In the wrist of a robot a servo motor drives an oil-filled reducer directly. We need the piece that joins the two and closes the front of the wrist body. Everything counts forward from the motor's face.

- Motor: oil seal on its shaft; pilot Ø50, 3 high; four M5 screws on Ø70, put in from behind; O-ring 50 × 1.5 round the pilot.
- Wrist body: front face at 4, bore Ø90, eight M5 threads on Ø124, in pairs 7° either side of each diagonal. Its front is 110 wide and 114 high, with corners rounded to about Ø136.
- Reducer: case Ø110, rear face at 12, spigot Ø76, 3 long; twelve M4 screws on Ø102 from 15°, put in from the front; O-ring 76 × 1.5 round the spigot.

The shaft runs through the middle. Peak torque is 178 N m, with a 30 kg tool beyond. No oil may reach the motor or the outside. Make it light. Quantity: 400 yearly.

The pilots of motor and reducer must share one axis, or the reducer's wave generator runs out of true on the motor's shaft. That makes this a lathe part, turned on both sides from 6061-T6, which is light and holds threads. The Ø50 and Ø76 bores are both cut from the front, in one chucking.

The rear pilot is 4 long and enters the body's Ø90 bore. The flange in front of it is 8 thick, which brings the reducer to its place at 12. A Ø76 recess, 4 deep, takes the spigot and leaves an 8 mm floor for the motor's M5 threads. The reducer's M4 threads also get the flange's full 8 mm.

Each O-ring lies in a step 2 wide and 1.2 deep beside its pilot. That squeezes the 1.5 cord by a fifth, and a step is quicker to turn than a closed groove. The O-rings do not close the motor's four M5 holes, which run through the floor into the oil. Their screws must be set in threadlocker on clean threads, which seals them.

Last, four sides are milled to 110 × 114, to match the body. The turned Ø136 stays as rounded corners, and the eight body screws pass there, outside the reducer's case.

The model, in build123d:

```python
"""J6 motor plate."""

import math
from functools import cache
from typing import NamedTuple
from build123d import *

Z = Vector(0, 0, 1)
PLAY = 0.04
EDGE = 0.5
PITCH = {2: 0.4, 3: 0.5, 4: 0.7, 5: 0.8, 6: 1, 8: 1.25, 10: 1.5, 12: 1.75}
CLEAR = {2: 2.4, 3: 3.4, 4: 4.5, 5: 5.5, 6: 6.6, 8: 9, 10: 11, 12: 13.5}
DRILL_POINT = 140
BODY_R = 57
BODY_W = 110
BODY_NOSE_R = 68
J6_PLATE_T = 8
J6_PLATE_PILOT = 90
J6_SUNK, J6_SPIGOT = 4, 76  # the motor's face lies so far inside the body


def polar(r, degrees):
    return r * math.cos(math.radians(degrees)), r * math.sin(math.radians(degrees))


def ring(count, circle, start=0):
    return [polar(circle / 2, start + k * 360 / count) for k in range(count)]


def grid(w, h, u=0, v=0):
    return [(u + a * w / 2, v + b * h / 2) for a, b in ((1, 1), (-1, 1), (-1, -1), (1, -1))]


def facing(way, x=0, y=0, z=0):
    """A plane that looks along way. Its first axis is x, or y if it looks along x."""
    normal = [(way[1] == a) * (1 if way[0] == "+" else -1) for a in "XYZ"]
    return Plane((x, y, z), x_dir=(0, 1, 0) if way[1] == "X" else (1, 0, 0), z_dir=normal)


class Motor(NamedTuple):
    frame: int
    length: int
    cap: int
    flange: int
    pilot: int
    circle: int
    screw: int
    shaft: int
    shaft_length: int
    key: int
    end_screw: int
    pilot_t: int
    socket: int


SMALL_MOTOR = Motor(60, 125, 0, 8, 50, 70, 5, 14, 30, 5, 5, 3, 64)
SMALL_CORD = 1.5
GROOVES = {2.5: (3.3, 2), 1.5: (2, 1.2)}
SMALL_GROOVE = GROOVES[SMALL_CORD]
WAVE_BOLTS = ring(12, 102, 15)
J6_PLATE_BOLTS = [polar(62, 45 + 90 * k + side * 7) for k in range(4) for side in (-1, 1)]


def motor_bolts(motor):
    return ring(4, motor.circle, 45)


def outline(points, plane=Plane.XY):
    """A face through corners (u, v), or (u, v, radius) where they are rounded."""
    corners = []
    for k, p in enumerate(points):
        here, before, after = (Vector(q[0], q[1]) for q in (p, points[k - 1], points[(k + 1) % len(points)]))
        if len(p) < 3 or not p[2]:
            corners.append([here])
            continue
        a, b = (before - here).normalized(), (after - here).normalized()
        half = math.radians(a.get_angle(b)) / 2
        reach = p[2] / math.tan(half)
        corners.append([here + a * reach, here + (a + b).normalized() * (p[2] / math.sin(half) - p[2]), here + b * reach])
    edges = []
    for corner, following in zip(corners, corners[1:] + corners[:1]):
        if len(corner) == 3:
            edges.append(Edge.make_three_point_arc(*corner))
        if (following[0] - corner[-1]).length > 1e-6:
            edges.append(Edge.make_line(corner[-1], following[0]))
    face = Face(Wire(edges))
    return plane * (face if face.normal_at().Z > 0 else -face)


def oblong(w, h, r, plane, u=0, v=0):
    return outline([(*p, r) for p in grid(w, h, u, v)], plane)


def lathe(points, plane=Plane.XY, mode=Mode.ADD):
    """Revolves corners (radius, height) about the plane's normal."""
    section = outline(points, Plane(plane.origin, x_dir=plane.x_dir, z_dir=-plane.y_dir))
    return revolve(section, Axis(plane.origin, plane.z_dir), mode=mode)


class Holes(NamedTuple):
    """Drilled, tapped, reamed or bored holes. sink is a counterbore or spot face (diameter, depth), or widens a hole of the diameter bored; depths count from face.
    A tapped hole is drilled runout pitches deeper than the tap goes; one that is bored is not drilled."""
    name: str
    face: Plane
    spots: list
    d: float
    depth: float
    kind: str = "drill"
    sink: tuple = ()
    fine: float = 0
    bored: float = 0
    runout: float = 2.5

    @property
    def pitch(self):
        return self.fine or PITCH[self.d]

    @property
    def drill(self):
        """Diameter and full depth of the drilled hole."""
        if self.kind == "tap":
            return round(self.d - self.pitch + 0.001, 1), self.depth + round(self.runout * self.pitch, 1)
        return (self.d - 0.2, self.depth + 0.55) if self.kind == "ream" else (self.d, self.depth)

    def solids(self):
        d, depth = self.drill
        steps = [self.sink] * bool(self.sink) + [(self.d, self.depth)] * (d < self.d) + [(d, depth)]
        corners, top = [(0, 0)], 0
        for size, bottom in steps:
            corners += [(size / 2, -top), (size / 2, -bottom)]
            top = bottom
        with BuildPart() as hole:
            lathe([*corners, (0, -depth - d / 2 / math.tan(math.radians(DRILL_POINT / 2)))] if self.d else corners[:3] + [(0, -self.sink[1])])
        return [self.face * Pos(*spot) * hole.part for spot in self.spots]


class Slot(NamedTuple):
    """What an end mill of diameter d takes on its way from start to end along the face's first axis."""
    name: str
    face: Plane
    d: float
    start: float
    end: float
    depth: float

    def solids(self):
        return [Solid.extrude(oblong(abs(self.end - self.start) + self.d, self.d, self.d / 2, self.face, (self.start + self.end) / 2), self.face.z_dir * -self.depth)]


def machine(cuts):
    """Takes the milled features out of the piece that is being built, then the holes."""
    for holes in (False, True):
        if tools := [solid for cut in cuts if isinstance(cut, Holes) == holes for solid in cut.solids()]:
            add(tools, mode=Mode.SUBTRACT, clean=False)


def tapped(name, face, spots, d, depth, **more):
    return Holes(name, face, spots, d, depth, "tap", **more)


class Turned(NamedTuple):
    """A piece for the lathe: steps (diameter, from z, to z) outside and inside, in rising z. Each free corner is chamfered; nose is a cone (a side, long) at the high end instead,
    and root a radius at the foot of the last step."""
    outside: list
    inside: list = []
    nose: tuple = ()
    root: float = 0

    @staticmethod
    def side(steps, sign, edge=EDGE):
        corners = []
        for k, (d, start, end) in enumerate(steps):
            r = d / 2
            free = [not 0 <= n < len(steps) or sign * (d - steps[n][0]) > 2 * edge for n in (k - 1, k + 1)]
            corners += [(r - sign * edge, start), (r, start + edge)] if free[0] else [(r, start)]
            corners += [(r, end - edge), (r - sign * edge, end)] if free[1] else [(r, end)]
        return corners

    def corners(self):
        """Outside and inside, each from the low end to the high end."""
        outside, (d, _, end) = self.side(self.outside, 1), self.outside[-1]
        if self.nose:
            outside[-2:] = [(d / 2, end - self.nose[1]), (d / 2 - self.nose[0], end)]
        if self.root:
            outside[-3] = (*outside[-3], self.root)
        return outside, self.side(self.inside, -1)

    def build(self):
        outside, inside = self.corners()
        lathe(outside + (inside[::-1] or [(0, outside[-1][1]), (0, outside[0][1])]))


J6_RIM, J6_FLOOR = J6_SUNK + J6_PLATE_T, 8
J6_PLATE = Turned([(J6_PLATE_PILOT - PLAY, 0, J6_SUNK), (2 * BODY_NOSE_R, J6_SUNK, J6_RIM)],
                  [(SMALL_MOTOR.pilot + 2 * SMALL_GROOVE[0], 0, SMALL_GROOVE[1]), (SMALL_MOTOR.pilot, SMALL_GROOVE[1], J6_FLOOR),
                   (J6_SPIGOT, J6_FLOOR, J6_RIM - SMALL_GROOVE[1]), (J6_SPIGOT + 2 * SMALL_GROOVE[0], J6_RIM - SMALL_GROOVE[1], J6_RIM)])
J6_PLATE_CUTS = [*(Slot("side", Plane((*polar(half + 10, turn), J6_RIM), (*polar(1, turn + 90), 0), Z), 20, -42, 42, J6_PLATE_T + 0.5) for turn, half in zip(range(0, 360, 90), (BODY_W / 2, BODY_R) * 2)),
                 Holes("body screws", facing("-Z", z=J6_SUNK), J6_PLATE_BOLTS, CLEAR[5], J6_PLATE_T + 0.5), tapped("case", facing("-Z", z=J6_SUNK), WAVE_BOLTS, 4, J6_PLATE_T + 1.5),
                 tapped("motor", facing("-Z"), motor_bolts(SMALL_MOTOR), 5, J6_FLOOR + 2)]


def turned_piece(blank, cuts=()):
    with BuildPart() as piece:
        blank.build()
        machine(cuts)
    return piece.part


@cache
def make_j6_motor_plate():
    return turned_piece(J6_PLATE, J6_PLATE_CUTS)


result = make_j6_motor_plate()
```
